A pilot's camera, 19 mm wide and about 10 g, hangs between two of these at the nose of a small aircraft, either behind the front standoffs or ahead of them, and the buyer changes it from one to the other on the bench. The standoffs are 4.5 mm round and 25 mm apart, with 16 mm of their length free; measured from the lower end of that length, the camera's M2 × 6 side screws sit 3.5 mm up, and its body reaches 9.5 mm from them each way. Duct lips pass 4 mm outboard of the standoff axes, the hardest pull-up is 40 m/s², and 400 are needed a year, preferably of one form for left and right.

The camera weighs only 0.4 N in a pull-up, so fit and grip shape this piece. It is a sleeve with a blade that swings round the standoff.

Seats on both faces make the blade 5.7 mm thick. That leaves 25 − 5.7 = 19.3 mm for the camera whether the blades point aft or forward, and lets one form serve both sides.

The screw slot runs from 12 to 16 mm off the standoff's axis, for cameras of different depths. At 16 mm this camera clears the sleeve at any tilt: its corners swing 9.5 × √2 = 13.4 mm from the screws and stop 2.6 mm short of the axis, while the sleeve reaches 2.2 mm along the camera's side. At 12 mm it clears only while level. Round the slot a recess 1.35 mm deep sinks the screw head, and the seat passes the duct lip with 1.15 mm to spare. The recess on the camera's side costs thread: an M2 × 6 screw enters the camera by 6 − 3 − 1.35 = 1.65 mm.

The sleeve is bored 4.4 mm and slit, and holds its angle by friction. At 15.9 mm high it has 0.1 mm of end play. Powder-printed PA12, built on end, gives a round bore that springs along the layers.

The part in CadQuery (millimetres):

```python
"""Nose support. One piece for both sides. The origin lies on the sleeve's axis, in its lower face; the blade points aft."""

import cadquery as cq

BAY_H = 25
POST_Y = 12.5
M2_CLEAR = 2.4
POST_D = 4.5
SLEEVE_D = 7.2
SLEEVE_GRIP = POST_D - 0.1
SLIT_W = 0.8
LEAD_IN = 0.4
STAY_H = 9
SLEEVE_H = BAY_H - STAY_H
PILOT_CAMERA_W = 19  # micro camera, 19 x 19, with an M2 x 6 screw in each side; it is tilted by hand against their friction
PILOT_CAMERA_PLAY = 0.3
SUPPORT_PLAY = 0.1
SUPPORT_H = SLEEVE_H - SUPPORT_PLAY
BLADE_T = 3
BLADE_SHOULDER = 11
BLADE_L = 19.5
BLADE_R = 1.5
PIVOT_X = (12, 16)  # a slot, for cameras of different depths
PIVOT_Z = BAY_H / 2 - STAY_H  # midway up the whole standoff
CHEEK_T = 2 * POST_Y - PILOT_CAMERA_W - PILOT_CAMERA_PLAY  # a seat on both faces of the blade
CHEEK_L = 11
HEAD_RECESS_W = 4.2  # the screws' heads are sunk, and pass the ducts' lips on the way down


def mouths(part, diameter):
    """The edges at the ends of the bores of that diameter."""
    return part.edges("%CIRCLE").filter(lambda edge: abs(2 * edge.radius() - diameter) < 1e-4)


def slot_between(start, end, width):
    """A slot along X, by the centres of its ends."""
    return (
        cq.Workplane("XZ", origin=((start + end) / 2, 0, PIVOT_Z))
        .slot2D(abs(end - start) + width, width)
        .extrude(CHEEK_T / 2, both=True)
    )


slot, recess = (slot_between(-PIVOT_X[0], -PIVOT_X[1], width) for width in (M2_CLEAR, HEAD_RECESS_W))

# Blade, tapered toward its tip
blade = (
    cq.Workplane("XZ")
    .polyline([(0, 0), (0, SUPPORT_H), (-BLADE_SHOULDER, SUPPORT_H), (-BLADE_L, 2 * PIVOT_Z), (-BLADE_L, 0)])
    .close()
    .extrude(BLADE_T / 2, both=True)
    .edges("|Y and (not >X)")
    .fillet(BLADE_R)
)

# Seats for the camera's side, round a recess for its screw's head
cheeks = (
    cq.Workplane("XZ", origin=(CHEEK_L / 2 - BLADE_L, 0, PIVOT_Z))
    .rect(CHEEK_L, 2 * PIVOT_Z)
    .extrude(CHEEK_T / 2, both=True)
    .edges("|Y")
    .fillet(BLADE_R)
    .cut(recess)
)
support = blade.union(cheeks).cut(slot)

# Sleeve
support = (
    support
    .union(cq.Workplane("XY").circle(SLEEVE_D / 2).extrude(SUPPORT_H))
    .cut(cq.Workplane("XY").circle(SLEEVE_GRIP / 2).extrude(SUPPORT_H))
)
support = mouths(support, SLEEVE_GRIP).chamfer(LEAD_IN)
slit = cq.Workplane("XY").center(0, SLEEVE_D / 2).rect(SLIT_W, SLEEVE_D).extrude(SUPPORT_H)

result = support.cut(slit)
```
